Under a motor's end cap, this part holds a 48 × 38 × 28 mm capacitor and a five-pole terminal strip above a brake, and ties down the mains cord so that a tug does not reach the terminals; 8,000 a year. From the end shield's face and the motor's axis, two M4 posts at (−23, 21) and (0, −31.5) mm end 32 mm up, 1 mm above the brake's screws; the capacitor shares the second post and lies between y −27 and 11 mm, and the 9.4 mm cord comes down at (−14, 21) from a gland that ends 62.5 mm up. The strip, 39 × 16.5 mm and 13 mm high, takes two 2.2 mm tapping screws 24 mm apart and must face outward for wiring, ties are 2.5 mm wide, and the cap leaves a radius of 40 mm, but only 28 mm along the x axis.

Capacitor, strip and cord need a floor and a wall, so I blank one piece from 1.5 mm galvanised strip and bend it once. The flat floor keeps the 1 mm over the brake's screws. It is 44 mm wide, and an ear reaches out to the first post.

The 39 mm strip sits on the wall's outer face, with the clamp screws outward.

The wall is turned by 20°, so that the cord comes down along its inner face, 0.35 mm away. There a tongue rises to 29 mm above the floor's underside, 1.5 mm short of the gland. It is 8 mm wide with a 5 mm waist, where the cord's tie cannot slip off. A 2.5 × 5 mm slot beside the strip takes a tie for the loose leads.

A round relief beside the bend keeps the steel from tearing where the ear begins. Tumbling takes off burrs that could cut a wire.

The model, in OpenSCAD:

```openscad
// Carrier. Carries the capacitor over the brake, and on its upstand the terminal strip and the cord's end.
// z = 0 is the floor's underside, 32 mm above the end shield's face; x and y count from the motor's axis.

$fn = 96;

M4_CLEAR = 4.5;
STANDOFFS = [[-23, 21], [0, -31.5]];
CARRIER_W = 44;
CARRIER_L = 76;
CARRIER_T = 1.5;
CARRIER_BEND_R = 1.5;
CARRIER_EAR_W = 12;
CARRIER_EAR_L = 8.5;
UPSTAND_TURN = -20;  // turned so that the cord comes down its inner face, beside the strip
UPSTAND_Y = 20;
UPSTAND_LEFT = -26;
UPSTAND_RIGHT = 18;
UPSTAND_H = 14.5;
STRIP_UP = 9;
TONGUE_X = -20.3;
TONGUE_W = 8;
TONGUE_H = 29;
TONGUE_WAIST = 5;
CORD_TIE_UP = 24.5;
TIE_SLOT_X = -21.5;  // for a 2.5 mm cable tie
TIE_SLOT_W = 2.5;
TIE_SLOT_L = 5;
POLES = 5;
POLE_PITCH = 8;
STRIP_SCREWS = [for (side = [1, -1]) [side * POLE_PITCH * (POLES / 2 - 1), 0]];

foot = CARRIER_T + CARRIER_BEND_R;
eps = 0.01;

// Circles, for holes.
module discs(d, places = [[0, 0]]) {
    for (p = places) translate(p) circle(d = d);
}

module rounded_rectangle(w, l, r) {
    offset(r = r) square([w - 2 * r, l - 2 * r], center = true);
}

// A slot along x, with its overall length.
module slot(l, w) {
    hull() for (side = [-1, 1]) translate([side * (l - w) / 2, 0]) circle(d = w);
}

// The start of the bend, in the floor's plane.
module at_bend() {
    rotate(UPSTAND_TURN) translate([0, UPSTAND_Y - CARRIER_BEND_R]) children();
}

// The carrier up to the start of its bend, with an ear for the upper post and a relief beside the bend.
module carrier_floor() {
    difference() {
        union() {
            // the ear runs into the long side with a fillet
            offset(r = -CARRIER_T) offset(delta = CARRIER_T) {
                difference() {
                    rounded_rectangle(CARRIER_W, CARRIER_L, 20);
                    at_bend() translate([-CARRIER_L / 2, 0]) square(CARRIER_L);
                }
                at_bend() translate([UPSTAND_LEFT, -CARRIER_EAR_W / 2])
                    rounded_rectangle(2 * CARRIER_EAR_L, CARRIER_EAR_W, 5);
            }
            at_bend() translate([UPSTAND_LEFT, -CARRIER_EAR_W])
                square([UPSTAND_RIGHT - UPSTAND_LEFT, CARRIER_EAR_W]);
        }
        at_bend() translate([UPSTAND_LEFT - CARRIER_T / 2, 0]) circle(d = CARRIER_T);
        discs(M4_CLEAR, STANDOFFS);
    }
}

// The carrier beyond its bend: the strip's seat, a waisted tongue for the cord's tie, and a slot for the tie of the leads.
module carrier_upstand() {
    r = CARRIER_T / 2;
    difference() {
        intersection() {
            offset(r = r) offset(delta = -r) difference() {
                offset(r = -r) offset(delta = r) {
                    translate([UPSTAND_LEFT, 0])
                        square([UPSTAND_RIGHT - UPSTAND_LEFT, UPSTAND_H]);
                    translate([TONGUE_X - TONGUE_W / 2, 0]) square([TONGUE_W, TONGUE_H]);
                }
                for (side = [-1, 1])
                    translate([TONGUE_X + side * (TONGUE_W + TONGUE_WAIST) / 2, CORD_TIE_UP])
                        slot(TONGUE_W, 4);
            }
            // the foot stays square where it meets the bend
            translate([UPSTAND_LEFT - 1, foot])
                square([UPSTAND_RIGHT - UPSTAND_LEFT + 2, TONGUE_H]);
        }
        translate([TIE_SLOT_X, STRIP_UP]) rotate(90) slot(TIE_SLOT_L, TIE_SLOT_W);
        translate([0, STRIP_UP]) discs(1.7, STRIP_SCREWS);
    }
}

// The bend's section about its axis, reaching a little into the floor and the upstand.
module bend_section() {
    steps = 24;
    polygon(concat(
        [[-eps, -foot]],
        [for (i = [0 : steps]) let (a = 90 * i / steps) foot * [sin(a), -cos(a)]],
        [[foot, eps], [CARRIER_BEND_R, eps]],
        [for (i = [steps : -1 : 0]) let (a = 90 * i / steps) CARRIER_BEND_R * [sin(a), -cos(a)]],
        [[-eps, -CARRIER_BEND_R]]
    ));
}

module upstand() {
    translate([UPSTAND_LEFT, UPSTAND_Y - CARRIER_BEND_R, foot])
        rotate([90, 0, 90])
            linear_extrude(UPSTAND_RIGHT - UPSTAND_LEFT) bend_section();
    translate([0, UPSTAND_Y + CARRIER_T, 0])
        rotate([90, 0, 0])
            linear_extrude(CARRIER_T) carrier_upstand();
}

module carrier() {
    linear_extrude(CARRIER_T) carrier_floor();
    rotate(UPSTAND_TURN) upstand();
}

carrier();
```
